Wheel body for a small four-wheel-drive toy truck. Datum: the tyre's middle plane on the wheel's axis, z outward.

1. It turns on a fixed post, 5.55 mm at the root and 5.33 at the tip, from a collar at z = -16.5 to z = -4.6. A pin head 6.2 mm across keeps it on.
2. A gear of 12 teeth, module 0.95, 20 degrees, drives it one to one from 11.4 mm away, at z = -16.3 to -13.6.
3. The arm that carries the post ends at z = -13.4.
4. The tyre is a soft ring, 21.05 mm inside radius over z = ±4.7, narrowing to 17.2 at its edges, z = ±12. Each of its 20 blocks has a middle window, 2.2 mm round the rim by 3.0 across. It must not slip or come off, and a child fits it by hand.
5. Torque up to 28 mN m; 38 rpm.
6. 400,000 a year.

The drive comes in at the hub and leaves at the tyre, so I mould gear, hub and rim as one piece of ABS. Nothing then has to be pressed on or keyed.

The 12 teeth stand at the inner end of the hub. At 28 mN m they carry 28/5.7 = 4.9 N, about 15 MPa at the root. The bore is 5.75 mm and 11.5 mm long. With 0.2 mm of play the wheel leans by 1 degree at most, 0.4 mm at the tread.

A disc behind the teeth and four cross bars, 1.2 mm thick, join the hub to an open bowl. Twenty ribs on the bowl reach 21.3 mm radius and stretch the tyre by 0.25 mm. A lug on each rib, 0.7 mm high, fills a block's middle window, so the tyre is driven by shape and cannot creep sideways. The mould parts through the middle of the lugs and needs no slides.

The model, in CadQuery:

```python
"""Rim."""

import math
import cadquery as cq

WALL = 1.2
DRAFT = 1.0
PLAY = 0.2  # running fits
LEAD_IN = 0.3
HUB_GEAR = (0.95, 12, 0, 0.95, 1.25)
PRESSURE_ANGLE, BACKLASH = 20, 0.11  # each tooth is thinned by this share of its module
TYRE_R = 22.8
TRACK = 76.0
BLOCKS = 20
FLANGE_Y = 16.8
POST_D = 5.55
POST_TOP = 16.6
HUB_GEAR_Z = 4.9
HUB_GEAR_W = 2.7
WINDOW_W = 2.2
WINDOW_L = 3.0
RIM_MOUTH, RIM_LIP = -9.2, 7.5  # the rim's two ends, from the tyre's middle
RIM_SEAT_R = 21.3
RIM_SEAT_HALF = 4.7
LUG_H = 0.7
HUB_DISC_R = 6.8
BAR_OFFSETS, BAR_T, BAR_FOOT, RIM_MOUTH_R = (3.6, 5.8), 1.2, -12.3, 11.7


def turn(profile):
    """Revolves (radius, z) points about the z axis."""
    return cq.Workplane("XZ").polyline(profile).close().revolve(360, (0, 0, 0), (0, 1, 0))


def teeth(workplane, module, count, shift, addendum, dedendum):
    """The outline of an involute spur gear with a tooth on the first axis; below the base circle its flanks are radial."""
    base = module * count / 2 * math.cos(math.radians(PRESSURE_ANGLE))
    root, tip = module * (count / 2 + shift - dedendum), module * (count / 2 + shift + addendum)
    middle = (base + tip) / 2

    def flank(radius, tooth, side):
        involute = lambda a: math.tan(a) - a
        pressure = math.radians(PRESSURE_ANGLE)
        half = (math.pi / 2 + 2 * shift * math.tan(pressure) - BACKLASH) / count + involute(pressure) - involute(math.acos(min(1, base / radius)))
        angle = 2 * math.pi * tooth / count + side * half
        return radius * math.cos(angle), radius * math.sin(angle)

    sketch = workplane.moveTo(*flank(root, 0, -1))
    for k in range(count):
        sketch = (
            sketch.lineTo(*flank(base, k, -1))
            .threePointArc(flank(middle, k, -1), flank(tip, k, -1))
            .lineTo(*flank(tip, k, 1))
            .threePointArc(flank(middle, k, 1), flank(base, k, 1))
            .lineTo(*flank(root, k, 1))
            .lineTo(*flank(root, k + 1, -1))
        )
    return sketch.close()


flange = FLANGE_Y - TRACK / 2
gear, disc, hub_end = flange + HUB_GEAR_Z, flange + HUB_GEAR_Z + HUB_GEAR_W + PLAY, flange + POST_TOP - PLAY

bars = (
    cq.Workplane("XY", origin=(0, 0, BAR_FOOT))
    .pushPoints([(0, side * y) for y in BAR_OFFSETS for side in (1, -1)])
    .rect(30, BAR_T)
    .extrude(RIM_MOUTH + 3 - BAR_FOOT, taper=DRAFT * 0.6)
    .intersect(turn([
        (0, BAR_FOOT), (8.2, BAR_FOOT), (RIM_MOUTH_R, RIM_MOUTH), (12.5, RIM_MOUTH + 0.1),
        (13.6, RIM_MOUTH + 2.2), (8.2, RIM_MOUTH + 0.6), (0, RIM_MOUTH + 0.6),
    ]))
)

# one carries each block on both sides of the flange, and its lug fills the block's middle window
rib_section = (
    cq.Workplane("YZ", origin=(15, 0, 0))
    .polyline([(0.52, -RIM_SEAT_HALF), (0.57, 0), (0.5, RIM_LIP), (-0.5, RIM_LIP), (-0.57, 0), (-0.52, -RIM_SEAT_HALF)])
    .close()
    .extrude(TYRE_R - 15)
)
lug = (
    cq.Workplane("XZ")
    .polyline([
        (RIM_SEAT_R - 0.9, WINDOW_L / 2), (RIM_SEAT_R + LUG_H - LEAD_IN, WINDOW_L / 2),
        (RIM_SEAT_R + LUG_H, WINDOW_L / 2 - LEAD_IN), (RIM_SEAT_R + LUG_H, -WINDOW_L / 2 + LEAD_IN),
        (RIM_SEAT_R + LUG_H - LEAD_IN, -WINDOW_L / 2), (RIM_SEAT_R - 0.9, -WINDOW_L / 2),
    ])
    .close()
    .extrude(WINDOW_W / 2, both=True)
)
rib = (
    cq.Workplane("XZ")
    .polyline([
        (15.3, -RIM_SEAT_HALF), (RIM_SEAT_R - 0.05, -RIM_SEAT_HALF), (RIM_SEAT_R, 0), (RIM_SEAT_R - 0.05, RIM_SEAT_HALF),
        (18.7, RIM_LIP), (17.1, RIM_LIP), (16.9, -1.2), (16.3, -2.9),
    ])
    .close()
    .extrude(1, both=True)
    .intersect(rib_section)
    .union(lug)
)

rim = turn([
    (RIM_MOUTH_R, RIM_MOUTH), (12.9, RIM_MOUTH), (16.85, -2.8), (17.3, -1.2), (17.35, -0.55),
    (RIM_SEAT_R - 0.1, -0.55), (RIM_SEAT_R - 0.1, 0.55), (17.6, 0.55), (17.5, RIM_LIP), (16.6, RIM_LIP),
    (16.35, -1.2), (15.75, -2.9), (RIM_MOUTH_R, RIM_MOUTH + 0.3),
])
for k in range(BLOCKS):
    rim = rim.union(rib.rotate((0, 0, 0), (0, 0, 1), 360 / BLOCKS * k))
rim = (
    rim.union(bars)
    .union(teeth(cq.Workplane("XY", origin=(0, 0, gear)), *HUB_GEAR).extrude(disc - gear))
    .union(turn([
        (0, disc), (HUB_DISC_R - 0.1, disc), (HUB_DISC_R, disc + WALL), (3.85, disc + WALL), (3.75, hub_end), (0, hub_end),
    ]))
    .cut(turn([
        (0, gear), ((POST_D + PLAY) / 2 + LEAD_IN, gear), ((POST_D + PLAY) / 2, gear + LEAD_IN),
        ((POST_D + PLAY) / 2 - 0.11, hub_end), (0, hub_end),
    ]))
)

result = rim
```
